Needed 100 times a year, this part hangs the stepper motor of a small vertical lift from the column's frame, in line with the lead screw above. The motor is a NEMA 17 with a 42.3 mm square flange, a 22 mm pilot and M3 threads 4.5 mm deep on a 31 mm square; it weighs 0.28 kg, gives up to 0.28 N m and drives through a flexible coupling 19 mm across. Measured from the screw's axis, the frame's flat face lies 24.5 mm behind, is 60 mm wide and offers two M5 screws at ±22 mm on one level, and a moving shield passes 23 mm in front.

The frame's screws enter from behind, so the plate must be thick enough for M5 threads in its edge. At 12 mm, 3.5 mm of metal remains above and below each thread. That suits a milled piece of 6061 aluminium, 60 × 46 mm, as wide as the frame.

Its front edge is 21.5 mm ahead of the axis, which covers the motor's flange and clears the shield by 1.5 mm. The M5 holes at ±22 mm pass the motor's screw holes with 2.3 mm of metal between them.

A 22.1 mm bore centres the motor on its pilot and lets its shaft through to the coupling above. M3 × 16 screws go in from above and reach 4 mm into the motor.

The motor's weight is only 2.7 N, 24.5 mm from the frame, so two screws and a flat rear face hold it. The flexible coupling takes up what misalignment remains.

CAD program (CadQuery, mm):

```python
"""Motor plate. NEMA 17 face below"""

import cadquery as cq

SHEET = 1.5
CLEAR = {3: 3.4, 4: 4.5, 5: 5.5, 6: 6.6}
BREAK = 0.3  # broken edges and lead-ins
COLUMN_D = 70
Y_COLUMN = 515
Y_COLUMN_BACK = Y_COLUMN + COLUMN_D
FRAME_W = 60
FRAME_T = 15
GROOVE = 2
Y_FRAME = Y_COLUMN_BACK - SHEET - FRAME_T
Y_SCREW = 544
END_Y = (-21.5, Y_FRAME + GROOVE - Y_SCREW)
END_SCREW_X = 22
MOTOR_P = 31
MOTOR_PILOT = 22
MOTOR_HOLES = [(x, y) for x in (-MOTOR_P / 2, MOTOR_P / 2) for y in (-MOTOR_P / 2, MOTOR_P / 2)]
MOUNT_T = 12  # motor plate

CORNER = 3
PILOT_BORE = MOTOR_PILOT + 0.1
M5_THREAD = 12

rear = Y_FRAME - Y_SCREW
plate = (
    cq.Workplane("XY")
    .center(0, (END_Y[0] + rear) / 2)
    .rect(FRAME_W, rear - END_Y[0])
    .extrude(MOUNT_T)
    .edges("|Z and <Y")
    .fillet(CORNER)
    .faces(">Z")
    .workplane(origin=(0, 0, MOUNT_T))
    .hole(PILOT_BORE)
    .pushPoints(MOTOR_HOLES)
    .hole(CLEAR[3])
)
plate = plate.edges("%CIRCLE").edges(cq.selectors.RadiusNthSelector(-1)).chamfer(BREAK)
plate = (
    plate.faces(">Y")
    .workplane(origin=(0, rear, MOUNT_T / 2))
    .pushPoints([(side * END_SCREW_X, 0) for side in (-1, 1)])
    .hole(5, M5_THREAD)
)

result = plate
```
